This link joins a welding robot's shoulder to its elbow. Datum: shoulder axis in the robot's middle plane, x to the right, z toward the elbow.
- Shoulder reducer: face at x −122, spigot 150, twelve M12 threads on a 120 circle from 15°, 8 mm pin at z 44. The fixed barrel ends at x −112.
- Elbow reducer, at z 760: face at x −64, spigot 105, nine M10 threads on a 78 circle from 30°, 6 mm pin at z 799. The elbow starts at x −56.
- Both are screwed from the left, where an M10 plug on each axis opens to the grease.
- Harness clamps, 71 x 30, each with two M6 screws 52 apart across the arm, sit on the left at z 240 and 452, x −182.
- Two elbow buffers, 25 across, on M8 studs, stand at x −74, radius 121 about the elbow, 70° and 148° from +y, facing away from each other. The shoulder's buffers, 32 across and 15 high, strike the flanks at z 125, x −138. Their iron block spans x −158 to −90 and 20 mm either way along the flank.

Shoulder peak 3,060 Nm, elbow peak 1,020 Nm. Spatter. 400 a year.

Between two reducers I want a closed box: it resists bending, and also the twist that comes from standing beside the load's plane. Sand casting round a core gives that in one piece. Ductile iron is stiff, and the mass lies close to the shoulder.

At z 560 the section is 58 wide and 108 deep, with walls of 8 and 9 mm. With rounded corners and a core hole its modulus is about 56,000 mm³, so even the full shoulder peak gives only 3,060,000 / 56,000 = 55 MPa. Toward the shoulder the arm deepens to meet a hub of 116 mm radius.

The hub's face is at x −114 and the head's at −58, so each clears its neighbour by 2 mm. Two 50 mm holes in the right wall hold the core and let the sand out; plugs close them. Two walls on the left shield the harness between its clamps. Lugs at the head carry the buffers.

Both flanks stay plain where the shoulder's buffers strike. The block under each buffer is only 15 mm off the flank, so with a cast pad 12 mm proud there, iron would strike iron after about 3 mm of squeeze.

The part in CadQuery (millimetres):

```python
"""Lower arm."""

import math
import cadquery as cq

LOWER_ARM = 760
DRAFT, STOCK = 1.5, 3  # of sand castings
LEAD = 0.5  # lead-in chamfer
TAP_DRILL = {6: 5}
CLEARANCE = {10: 11, 12: 13.5}
POINT = 1 / math.tan(math.radians(70))  # height of a 140 degree drill point, a millimetre of radius


def polar(r, angle, centre=(0, 0)):
    return centre[0] + r * math.cos(math.radians(angle)), centre[1] + r * math.sin(math.radians(angle))


def oblong(u0, u1, v0, v1, r=0):
    return [(u0, v0, r), (u1, v0, r), (u1, v1, r), (u0, v1, r)]


def turned(corners, angle):
    """The same outline, turned about its origin."""
    return [(*polar(c[1], angle + 90, polar(c[0], angle)), *c[2:]) for c in corners]


def lean(height):
    return abs(height) * math.tan(math.radians(DRAFT))


def bends(corners):
    """For each corner (u, v, radius): its point, the directions in and out, the angle that it turns and its radius."""
    points = [cq.Vector(c[0], c[1], 0) for c in corners]
    for k, c in enumerate(corners):
        way_in = (points[k] - points[k - 1]).normalized()
        way_out = (points[(k + 1) % len(points)] - points[k]).normalized()
        yield points[k], way_in, way_out, math.atan2(way_in.cross(way_out).z, way_in.dot(way_out)), c[2] if len(c) > 2 else 0


def grown(corners, by):
    """The same outline, larger all round."""
    hand = math.copysign(1, sum(b[3] for b in bends(corners)))
    out = []
    for point, way_in, way_out, angle, r in bends(corners):
        moved = point + (way_in + way_out).normalized().cross(cq.Vector(0, 0, 1)) * (hand * by / math.cos(angle / 2))
        out.append((moved.x, moved.y, max(r + by * hand * math.copysign(1, angle), 0) if r else 0))
    return out


def outline(plane, corners):
    """Draws the closed outline of corners (u, v, radius) on a workplane."""
    for k, (point, way_in, way_out, angle, r) in enumerate(bends(corners)):
        back, bulge = r * abs(math.tan(angle / 2)), r / math.cos(angle / 2) - r
        start, end = point - way_in * back, point + way_out * back
        plane = plane.lineTo(start.x, start.y) if k else plane.moveTo(start.x, start.y)
        if r:
            middle = point + (way_out - way_in).normalized() * bulge
            plane = plane.threePointArc((middle.x, middle.y), (end.x, end.y))
    return plane.close()


def across(x, centre=(0, 0)):
    """The workplane across the shoulder axis at x, its origin at centre (y, z)."""
    return cq.Workplane("YZ", origin=(x, *centre))


def drafted(corners, parting, *ends):
    """A prism that has its outline at the first end, and widens by the draft toward the parting."""
    widest = lean(ends[0] - parting)
    levels = sorted([parting, *ends])
    wires = [outline(across(x), grown(corners, widest - lean(x - parting))).val() for x in levels]
    return cq.Workplane(obj=cq.Solid.makeLoft(wires, True))


def turn(profile, centre=(0, 0)):
    """Revolves a profile of corners (radius, x, fillet) about the line along x through centre."""
    corners = [(x, r, *fillet) for r, x, *fillet in profile]
    return outline(cq.Workplane("XZ", origin=(0, *centre)), corners).revolve(360, (0, 0), (1, 0))


def flow(rows, section, stations=13):
    """Lofts section(*sizes) through rows (level, *sizes), on curves that don't overshoot them."""
    rates = [[(q - p) / (b[0] - a[0]) for p, q in zip(a, b)] for a, b in zip(rows, rows[1:])]
    slopes = [rates[0], *([2 * p * q / (p + q) if p * q > 0 else 0 for p, q in zip(a, b)] for a, b in zip(rates, rates[1:])), rates[-1]]
    wires = []
    for i in range(stations):
        level = rows[0][0] + (rows[-1][0] - rows[0][0]) * i / (stations - 1)
        k = min(sum(row[0] <= level for row in rows), len(rows) - 1) - 1
        h = rows[k + 1][0] - rows[k][0]
        t = (level - rows[k][0]) / h
        sizes = [a + (b - a) * t * t * (3 - 2 * t) + h * t * (1 - t) * (p * (1 - t) - q * t)
            for a, b, p, q in zip(rows[k], rows[k + 1], slopes[k], slopes[k + 1])]
        wires.append(outline(cq.Workplane("XY", origin=(0, 0, level)), section(*sizes[1:])).val())
    return cq.Workplane(obj=cq.Solid.makeLoft(wires, False))


def waisted(x0, x1, v0, v1, parting, radii):
    """A section x0 to x1 and v0 to v1 that is widest at the parting; radii anticlockwise from the corner (x0, v0)."""
    left, right = lean(parting - x0), lean(x1 - parting)
    return [(x0, v0 + left, radii[0]), (parting, v0), (x1, v0 + right, radii[1]),
        (x1, v1 - right, radii[2]), (parting, v1), (x0, v1 - left, radii[3])]


def bored(d, mouth, floor, centre=(0, 0)):
    """A bore from mouth to floor, with a lead-in."""
    r, top = d / 2, mouth + STOCK
    return turn([(0, top), (r + LEAD, top), (r + LEAD, mouth), (r, mouth - LEAD), (r, floor), (0, floor)], centre)


def dowel(d, level, centre):
    """Reamed hole for a diamond pin: the shank is pressed in to the full depth, and the head clocks the reducer."""
    r, end = d / 2, level - (1.5 * d + 1)
    return turn([(0, level + STOCK), (r, level + STOCK), (r, end), (0, end - r * POINT)], centre)


J2_OUT, J2_SPIGOT = 40, 150  # size 125N
J3_OUT, J3_SPIGOT = 31, 105  # size 42N
BARREL_FACE = -112
J2_SEAT = -82
ARM_PARTING, ARM_WALL = -120, 8
ARM_ROWS = [(70, -174, -110, 88), (150, -176, -110, 76), (260, -174, -109, 62), (420, -168, -107, 55),
    (560, -162, -104, 54), (660, -148, -102, 60), (730, -130, -100, 70)]  # z, x0, x1, half depth
J3 = (0, LOWER_ARM)
HUB_R, HUB_OUT, HUB_FACE, HUB_WEB = 116, -178, BARREL_FACE - 2, -146
HEAD_R, HEAD_OUT, HEAD_FACE, HEAD_WEB = 90, -127, -58, -88
J3_SEAT = -33
GUARDS, GUARD_X = [oblong(y - 8, y + 8, 266, 428, 7) for y in (-52, 52)], -228  # the walls of the harness channel
CLAMP_LEVELS, CLAMP_PAD_FACE, CLAMP_PITCH = (240, 452), -182, 52
BUFFER_X = -74
BUFFER_R = 121
BUFFER_LUG_T = 18
BUFFER_ANGLES = {-1: 70, 1: 148}  # by the way that it faces: for the lower end of J3's range, and for the upper
HUB_PAD, HUB_PAD_FACE = oblong(34, 62, 160, 200, 5), -103  # within the flanks, which stay plain for the shoulder's buffers and their block


def at_the_buffer(hand, corners):
    """An outline of (radius, height over a buffer's seat) as (y, z) on the lower arm."""
    return [(y, z + LOWER_ARM, r) for y, z, r in turned([(u, hand * v, r) for u, v, r in corners], BUFFER_ANGLES[hand])]


J2_FLOOR, J3_FLOOR = J2_SEAT - J2_OUT, J3_SEAT - J3_OUT
CORE_HOLES = [(-106 + k * 3, -118 + k * 3, (0, z)) for k, z in enumerate((300, 540))]  # mouth, floor, centre
CLAMP_PADS = [oblong(-37, 37, z - 16, z + 16, 8) for z in CLAMP_LEVELS]


def arm_section(x0, x1, half):
    return waisted(x0, x1, -half, half, ARM_PARTING, (min(20, ARM_PARTING - x0 - 2), 8, 8, min(20, ARM_PARTING - x0 - 2)))


def lower_arm_pattern():
    hub = turn([(0, HUB_OUT), (HUB_R - 1.5, HUB_OUT, 14), (HUB_R, ARM_PARTING), (HUB_R - 0.3, HUB_FACE + STOCK), (0, HUB_FACE + STOCK)])
    head = turn([(0, HEAD_OUT), (HEAD_R + 1.3, HEAD_OUT, 6), (HEAD_R + 1.6, ARM_PARTING), (HEAD_R, HEAD_FACE + STOCK), (0, HEAD_FACE + STOCK)], J3)
    body = flow(ARM_ROWS, arm_section, 17).union(hub).union(head)
    # the seam of arm and head, on the joint's side
    body = body.edges().filter(
        lambda e: ARM_PARTING + 10 < e.Center().x < -90 and 650 < e.Center().z < 720
    ).fillet(8)
    body = body.cut(turn([(0, HUB_WEB - STOCK), (80, HUB_WEB - STOCK, 5), (86, HUB_OUT - 1), (0, HUB_OUT - 1)]))
    body = body.cut(turn([(0, HEAD_WEB - STOCK), (56, HEAD_WEB - STOCK, 5), (62, -160), (0, -160)], J3))
    for guard in GUARDS:
        body = body.union(drafted(guard, ARM_PARTING, GUARD_X))
    for slope in (
        [(GUARD_X - 1, 405), (GUARD_X + 18, 432), (GUARD_X - 1, 432)],
        [(GUARD_X - 1, 282), (GUARD_X + 14, 262), (GUARD_X - 1, 262)],
    ):
        body = body.cut(cq.Workplane("XZ").polyline(slope).close().extrude(70, both=True))
    for pad in CLAMP_PADS:
        body = body.union(drafted(pad, -160, CLAMP_PAD_FACE - STOCK))
    for hand in BUFFER_ANGLES:
        lug = at_the_buffer(hand, [(70, -BUFFER_LUG_T, 4), (130, -BUFFER_LUG_T, 10), (130, 2, 2), (70, 2, 4)])
        body = body.union(drafted(lug, ARM_PARTING, HEAD_FACE - 1, ARM_PARTING - 4))
    body = body.union(drafted(HUB_PAD, ARM_PARTING, HUB_PAD_FACE))
    # lines up with a lug on the elbow when that joint is at zero; 6 below the head's face, so that the elbow's stop can pass
    return body.union(drafted(oblong(6, 36, LOWER_ARM - 107, LOWER_ARM - 80, 6), ARM_PARTING, HEAD_FACE - 6))


def lower_arm_core():
    rows = [(min(max(z, 130), 655), x0 + ARM_WALL, x1 - ARM_WALL, half - ARM_WALL - 1) for z, x0, x1, half in ARM_ROWS[1:-1]]
    core = flow(rows, lambda x0, x1, half: waisted(x0, x1, -half, half, x1 - 14, (13, 5, 5, 13)))
    for _, _, centre in CORE_HOLES:
        core = core.union(turn([(0, -130), (22, -130), (22, ARM_PARTING), (21, -85), (0, -85)], centre))
    return core


arm = lower_arm_pattern().cut(lower_arm_core())

# Milled faces
arm = arm.cut(outline(across(HEAD_FACE), oblong(-110, 110, LOWER_ARM - 96, LOWER_ARM + 100)).extrude(STOCK + 1))
for hand in BUFFER_ANGLES:
    flat = at_the_buffer(hand, oblong(96, 152, 0, 24, 10.5))
    arm = arm.cut(outline(across(BUFFER_X - 16), flat).extrude(HEAD_FACE - BUFFER_X + 16))
for pad in CLAMP_PADS:
    arm = arm.cut(outline(across(CLAMP_PAD_FACE), grown(pad, 4)).extrude(-2 * STOCK))

# Seats of the reducers, spotfaces for their screws, and core holes
arm = arm.cut(across(HUB_FACE).circle(HUB_R + 11).extrude(5 + STOCK))
arm = arm.cut(bored(J2_SPIGOT, HUB_FACE, J2_FLOOR))
arm = arm.cut(across(HUB_WEB).circle(146 / 2).extrude(-2 * STOCK))
arm = arm.cut(bored(J3_SPIGOT, HEAD_FACE, J3_FLOOR, J3))
arm = arm.cut(across(HEAD_WEB, J3).circle(100 / 2).extrude(-2 * STOCK))
for mouth, floor, centre in CORE_HOLES:
    arm = arm.cut(bored(50, mouth, floor, centre))

# Carrier screws, with a grease plug M10 in the middle of each web
J2_GRIP, J3_GRIP = J2_FLOOR - HUB_WEB, J3_FLOOR - HEAD_WEB
arm = arm.cut(across(HUB_WEB - LEAD).polarArray(60, 15, 360, 12).circle(CLEARANCE[12] / 2).extrude(J2_GRIP + 2 * LEAD))
arm = arm.cut(across(HEAD_WEB - LEAD, J3).polarArray(39, 30, 360, 9).circle(CLEARANCE[10] / 2).extrude(J3_GRIP + 2 * LEAD))
arm = arm.cut(across(HUB_WEB - LEAD).circle(10 / 2).extrude(J2_GRIP + 2 * LEAD))
arm = arm.cut(across(HEAD_WEB - LEAD, J3).circle(10 / 2).extrude(J3_GRIP + 2 * LEAD))
arm = arm.cut(dowel(8, J2_FLOOR, (0, 44)))
arm = arm.cut(dowel(6, J3_FLOOR, polar(39, 90, J3)))

# for transport and machining
arm = arm.cut(across(-100 + STOCK).pushPoints([(y, z) for z in (175, 610) for y in (-24, 24)]).circle(8 / 2).extrude(-82 - STOCK))

# Threads M6 of the harness clamps: 10 deep, the tap drill 12
for z in CLAMP_LEVELS:
    for y in (-CLAMP_PITCH / 2, CLAMP_PITCH / 2):
        r, core, top = 6 / 2, TAP_DRILL[6] / 2, CLAMP_PAD_FACE
        arm = arm.cut(turn([(0, top - LEAD), (r, top - LEAD), (r, top + 10), (core, top + 10),
            (core, top + 12), (0, top + 12 + core * POINT)], (y, z)))

# Threads M8 of the buffers, through their lugs
for hand, angle in BUFFER_ANGLES.items():
    seat = cq.Plane(origin=(BUFFER_X, *polar(BUFFER_R, angle, J3)), xDir=(1, 0, 0), normal=(0, *polar(hand, angle + 90)))
    arm = arm.cut(cq.Workplane(seat).workplane(offset=LEAD).circle(8 / 2).extrude(-LEAD - BUFFER_LUG_T - 5))

result = arm
```
